Background: a robot vacuum's floor roller is driven from one end, by a motor that lies beside it on the same floating head. This case joins motor, gears and roller bearing.

Datum: the roller's axis on the head's end face; z outward, x to the nose, y up.

- Ball bearing 8 × 16 × 5 on the axis, its inner side at z 1; the gear's 8 mm journal comes through from outside.
- Idler on a steel pin, 2 × 16, at (6.4, 13.8); motor axis at (16.2, 34.8).
- Motor on the inner side: pilot 10 across, two M2.5 holes 16 apart, square to the line of the shafts.
- Gears: output 20.3 across at z 6.4 to 10.4; idler wheel 37.9 across at z 11.3 to 15.3, with its pinion end at z 6.2.
- Head's screw holes for 2.2 screws at (27.5, 0) and (−26, 0).
- A lid closes the outer side.
- Roller: 1,300 rpm, 0.06 N m, 0.25 at peak. Dust and hair.
- 200,000 a year.

The shaft distances must hold under load, so bearing, idler pin and motor all sit in one moulding. I choose acetal: it holds a press fit well, and the idler's end can rub on it.

The tray opens outward, so every gear drops in from one side before the lid goes on. It is 15.8 mm high, with walls of about 1.5 mm that follow the gears and leave about 0.5 mm round the idler.

The bearing is pressed 0.08 mm tight into a seat 2.6 mm long. Beyond that the seat flares by 4°, so the bearing starts straight. A 1 mm shoulder stops it, with a 13.6 mm opening that keeps clear of the inner ring.

The idler pin sits in a post with 5 mm of grip. At the peak, the output mesh pushes with 0.25/0.0096 = 26 N. The motor's pinion, on the idler's other side, pushes the same way with 26 × 5.6/18.4 = 8 N. That makes 34 N, which the pin shares between this post and the lid. The motor's face bears flat on the floor of the tray, round its pilot. Two ears taper into the bearing's surround and take the head's screws.

CAD program (FreeCAD, mm):

```python
"""Roller gearcase."""

import math
import FreeCAD as App
import Part
from FreeCAD import Vector

SIDES = (1, -1)  # left, right
THIN = 1.5
CONE = 1.2  # the draft on bosses
GRIP, PIN_GRIP = 0.08, 0.02  # interference of a press fit in plastic, and of a thin pin
BIG, SMALL = 2.9, 2.2  # thread-forming screws
CLEAR = {BIG: 3.2, SMALL: 2.5}
GEAR_PIN_D = 2
MOTOR_PILOT = 10
MOTOR_PITCH = 16
BRUSH_STAGES = ((0.8, 12, 46), (0.8, 14, 24))
BRUSH_TRAIN_ANGLE = 65
BRUSH_BOX_DEPTH = 15.8
BRUSH_BOX_EARS, BRUSH_BEARING = ((27.5, 0), (-26, 0)), (8, 16, 5)  # bearing 688


def polar(r, angle, centre=(0, 0)):
    return centre[0] + r * math.cos(math.radians(angle)), centre[1] + r * math.sin(math.radians(angle))


def band(circles, by=0, z=0):
    """The outline that a taut band takes, anticlockwise round the circles (x, y, r)."""
    normals = [math.degrees(math.atan2(b[1] - a[1], b[0] - a[0]) - math.acos((a[2] - b[2]) / math.dist(a[:2], b[:2]))) for a, b in zip(circles, [*circles[1:], circles[0]])]
    edges = []
    for k, (x, y, r) in enumerate(circles):
        following = circles[(k + 1) % len(circles)]
        start = normals[k - 1]
        end = start + (normals[k] - start) % 360
        edges.append(Part.makeCircle(r + by, Vector(x, y, z), Vector(0, 0, 1), start, end))
        edges.append(Part.makeLine(Vector(*polar(r + by, normals[k], (x, y)), z), Vector(*polar(following[2] + by, normals[k], following), z)))
    return Part.Wire(edges)


def prism(circles, z0, z1, draft, by=0):
    """The band's outline at level z0, run to z1 and narrowing on its way."""
    inset = abs(z1 - z0) * math.tan(math.radians(draft))
    return Part.makeLoft([band(circles, by, z0), band(circles, by - inset, z1)], True, True)


def post(d, z0, z1, draft=CONE, at=(0, 0)):
    """A drafted boss, pin or bore, d across at level z0; a negative draft widens it."""
    length = z1 - z0
    tip = d / 2 - length * math.tan(math.radians(draft))
    return Part.makeCone(d / 2, tip, length, Vector(*at, z0))


def bore(d, z0, z1, at=(0, 0)):
    """A plain cored hole."""
    return Part.makeCylinder(d / 2, z1 - z0, Vector(*at, z0))


BRUSH_SHAFTS = [polar(sum(m * (a + b) / 2 for m, a, b in BRUSH_STAGES[k:]), BRUSH_TRAIN_ANGLE) for k in range(3)]  # motor, idler, roller
BRUSH_OUTLINE = ((0, 0, 12.3), (*BRUSH_SHAFTS[1], 21), (*BRUSH_SHAFTS[0], 12.8), (*BRUSH_SHAFTS[1], 21))
BRUSH_MOTOR_SCREWS = [polar(MOTOR_PITCH / 2, BRUSH_TRAIN_ANGLE + way * 90, BRUSH_SHAFTS[0]) for way in SIDES]
BRUSH_LEVELS = (6.4, 11.3)

_, seat, width = BRUSH_BEARING
case = prism(BRUSH_OUTLINE, 0, BRUSH_BOX_DEPTH, 0.8)
for ear in BRUSH_BOX_EARS:
    case = case.fuse(prism([(*ear, 3), (0, 6, 5)], 0, THIN, 0))
case = case.removeSplitter()
case = case.cut(prism(BRUSH_OUTLINE, BRUSH_BOX_DEPTH, THIN, 0.8, -THIN))
case = case.fuse(prism([(0, 0, seat / 2 + 1.6), (0, -2, seat / 2 + 1.5)], THIN, width + 1, CONE))
case = case.fuse(post(GEAR_PIN_D + 3, THIN, BRUSH_LEVELS[0] - 0.4, at=BRUSH_SHAFTS[1]))
case = case.removeSplitter()

holes = [
    bore(seat - GRIP, 1, 3.6),
    post(seat - GRIP, 3.6, width + 1, -4),
    post(seat - 2.4, 0, 1, -10),
    bore(GEAR_PIN_D - PIN_GRIP, 1, BRUSH_LEVELS[0], BRUSH_SHAFTS[1]),
    bore(MOTOR_PILOT + 0.1, 0, THIN, BRUSH_SHAFTS[0]),
]
holes += [bore(2.7, 0, THIN, screw) for screw in BRUSH_MOTOR_SCREWS]
holes += [bore(CLEAR[SMALL], 0, THIN, ear) for ear in BRUSH_BOX_EARS]
for hole in holes:
    case = case.cut(hole)

result = case.removeSplitter()
Part.show(result)
```
